Design the moving jaw of bypass pruning shears, shown open. Pivot axis (0, 0), tips toward +x, z = 0 the fixed jaw's face, blade on the +z side.

- It turns 50° clockwise to shut, on a 7.95 mm journal 3.3 mm long.
- The fixed jaw's edge passes (62, −15), (54, −18), (38, −21), (25, −19) and (16.5, −12). The edges must cross to the tip and stay in contact despite 0.03 mm of end play.
- The lower handle has M4 threads at (−14.6, −37) and (4.6, −33) in a face at z = 0; its casting will be pocketed to suit.
- Shut, a lock pin head, 6.5 mm across and 3 mm high, slides in along a line 30° below +x to (−12.2, 9.5) and must hold the blade. Behind the pivot there is room for a 19 mm radius, 4 mm high.

The hand gives 300 N at 105 mm. Owners resharpen and replace it. Wet, sappy work; 200,000 a year.

An edge that cuts wood and takes resharpening wants hard steel: O1, blanked at 4 mm, hardened to 58 HRC, ground to 3.5 mm, chrome plated and sharpened last. The narrowest neck, about 12.5 mm wide and 22 mm from the pivot, sees 300 x 83 / 91 = 270 MPa.

The edge is a convex arc of 55 mm radius, so it slices as it closes. A 10° bevel about 17 mm wide thins the blade, and a narrow 28° bevel makes the edge. Both are on the outer side, leaving the back flat to slide.

That back leans 0.2 mm toward the fixed jaw from heel to tip. This takes up the end play and presses the edges together where they cross. It also makes the blade 3.5 + 0.2 = 3.7 mm deep overall, hence the 4 mm blank.

The bore is 8 mm, for 0.05 mm of play. The two-lobed tang has 4.3 mm holes and gives the handle's pocket a wide hold. A spur behind the pivot rests on the lock pin; its face is parallel to the pin's path when shut, so the load can't push the pin out.

CAD program (CadQuery, mm):

```python
"""Blade."""

import math
import cadquery as cq


def past(start, end, by=3):
    """The corner where a line from start runs out past its end."""
    start, end = cq.Vector(start[:2]), cq.Vector(end[:2])
    point = end + (end - start).normalized() * by
    return point.x, point.y, 0


BLADE_T = 3.5
CUTTING_EDGE = [(13.3, -8.3, 0), (17.3, -7.6, 22), (46.8, 7.3, 55), (52.5, 34.5, 0)]
SET = 0.2  # the blade's back leans toward the fixed jaw from heel to tip: this takes up the end play and presses the edges together
SPINE, HEEL = (-4, 13.4, 50), (10.6, -8.7, 2)
SPUR = [(-18.4, 4.2, 1.8), (-17.7, -0.7, 1.2), (-11.9, 1.4, 2.4), (-11.6, -5.5, 9)]
TANG = [(-6.6, -13.5, 12), (-6.6, -27.5, 7), (-23.2, -34.2, 6), (-17.5, -48, 6), (-5, -36.6, 8), (14, -42.6, 6), (5.6, -23.4, 5), HEEL]
BLADE = [*CUTTING_EDGE, SPINE, *SPUR, *TANG]
SCREWS = [(-14.6, -37), (4.6, -33)]
SCREW_HOLE = 4.3
EDGE_PATH = [*CUTTING_EDGE[:-1], past(*CUTTING_EDGE[-2:])]
BLADE_BEVELS = [(EDGE_PATH, 0.3, 10), (EDGE_PATH, -SET, 28),
                ([past(SPINE, CUTTING_EDGE[-1]), SPINE, past(SPINE, SPUR[0])], 2.3, 30),
                ([(10, -27, 0), (5.6, -23.4, 3), HEEL, (13.5, -11, 0)], 2.7, 30)]
PIVOT_D = 8


def path(corners):
    """The open line through the corners, rounded by their radii."""
    line = cq.Workplane("XY").moveTo(*corners[0][:2])
    for before, corner, after in zip(corners, corners[1:], corners[2:]):
        point, radius = cq.Vector(corner[:2]), corner[2]
        if radius == 0:
            line = line.lineTo(point.x, point.y)
            continue
        back = (cq.Vector(before[:2]) - point).normalized()
        on = (cq.Vector(after[:2]) - point).normalized()
        half = back.getAngle(on) / 2
        start = point + back * (radius / math.tan(half))
        middle = point + (back + on).normalized() * (radius / math.sin(half) - radius)
        end = point + on * (radius / math.tan(half))
        line = line.lineTo(start.x, start.y).threePointArc((middle.x, middle.y), (end.x, end.y))
    return line.lineTo(*corners[-1][:2])


def outline(corners):
    """The closed line through the corners, rounded by their radii; the first corner is sharp."""
    return path([*corners, corners[0]]).close()


def swept(profile, corners):
    """A profile, with x to the left and y along z, run along a path."""
    start = cq.Vector(corners[0][:2])
    way = cq.Vector(corners[1][:2]) - start
    plane = cq.Plane(origin=start, xDir=cq.Vector(0, 0, 1).cross(way), normal=way)
    return cq.Workplane(plane).polyline(profile).close().sweep(path(corners))


def bevel(corners, z, angle, face):
    """What a wheel takes off: the metal left of its path slopes from z to the face; a negative angle for the underside."""
    slope, clear = math.tan(math.radians(angle)), face + math.copysign(0.1, angle)
    return swept([(-1, z - slope), ((clear - z) / slope, clear), (-1, clear)], corners)


heel, tip = CUTTING_EDGE[0][0], CUTTING_EDGE[-1][0]
blade = (
    outline(BLADE)
    .moveTo(0, 0).circle(PIVOT_D / 2)
    .pushPoints(SCREWS).circle(SCREW_HOLE / 2)
    .extrude(BLADE_T + 2 * SET)
    .translate((0, 0, -2 * SET))
)
underside = (
    cq.Workplane("XZ")
    .polyline([(-tip, 0), (-tip, -1), (tip, -1), (tip, -SET), (heel, 0)])
    .close()
    .extrude(tip, both=True)
)
blade = blade.cut(underside)
for ground in BLADE_BEVELS:
    blade = blade.cut(bevel(*ground, BLADE_T))

result = blade
```
